A thumb wheel for pitch bend must come back to its front stop whenever it is let go. Sizes are in mm from the shaft's axis and, along the shaft, from the potentiometer's face.

- The wheel turns 90 degrees; its rim radius is 14.5. Friction is 2 to 5 N mm.
- It must return from any position, with no more than 4 N at the rim.
- The hub is up to 9.3 across. The hollow round it has a radius of 12.3 and is free from 5 to 12 along the shaft.
- The wheel offers a flat face 5.9 from the axis, on its lower front side, reaching from 6 to 11.5 along a line that points 45 degrees forward of upright at rest.
- The rim is cut away from 2.5 behind the axis along that same line, so at rest the hollow is open below, toward the board.
- The circuit board's top lies 12.5 below the axis. It is 1.6 thick, with a 1 mm hole 5.5 in front of the axis, 11.4 along.
- 30,000 a year.

The space round the hub suits a torsion spring. I coil it from 0.7 mm spring steel wire at 5.5 mm mean radius, with 4.9 turns as fitted, and phosphate it against rust.

Its rate, with the legs counted in, is 206,000 x 0.7⁴ / (64 x 11 x 5.13) = 13.7 N mm per radian. Fitted 70 degrees wound up, it gives 17 N mm at rest, well above the friction. After the wheel's 90 degrees it gives 38 N mm, so the finger needs (38 + 5) / 14.5 = 3.0 N.

Winding up shrinks the coil to about 5.2 mm mean radius, which still leaves 0.2 mm round the hub. The 0.9 mm pitch keeps the turns apart.

Both legs are straight and leave the coil at a tangent. The 10.5 mm leg bears on the wheel's flat. The 15.5 mm leg drops through the board's hole and ends 1.4 mm below it.

CAD program (CadQuery, mm):

```python
"""Wheel spring as fitted, wound up by 70 degrees; free, it has 4.68 turns at 5.73 mean radius.

z runs along the shaft from the potentiometer's face; x points 45 degrees forward of upright.
"""

import cadquery as cq

WHEEL_TURN = 90
WIRE = 0.7
COIL_R = 5.5
COIL_PITCH = 0.9
COIL_FROM = 7
COIL_LEGS = (10.5, 15.5)
COIL_TURNS = 5 - WHEEL_TURN / 720


def wheel_spring_path():
    helix = cq.Wire.makeHelix(COIL_PITCH, COIL_TURNS * COIL_PITCH, COIL_R, cq.Vector(0, 0, COIL_FROM))
    coil = helix.rotate(cq.Vector(0, 0, 0), cq.Vector(0, 0, 1), 90).Edges()[0]
    tangents = [coil.tangentAt(end) for end in (0, 1)]
    first, last = (cq.Vector(t.x, t.y, 0).normalized() * long for t, long in zip(tangents, COIL_LEGS))
    start, stop = coil.positionAt(0), coil.positionAt(1)
    return cq.Edge.makeLine(start - first, start), coil, cq.Edge.makeLine(stop, stop + last)


legs_and_coil = wheel_spring_path()
path = cq.Wire.assembleEdges(legs_and_coil)
lead = legs_and_coil[0]

result = (
    cq.Workplane(cq.Plane(origin=lead.positionAt(0), normal=lead.tangentAt(0)))
    .circle(WIRE / 2)
    .sweep(path, isFrenet=True, transition="transformed")
)
```
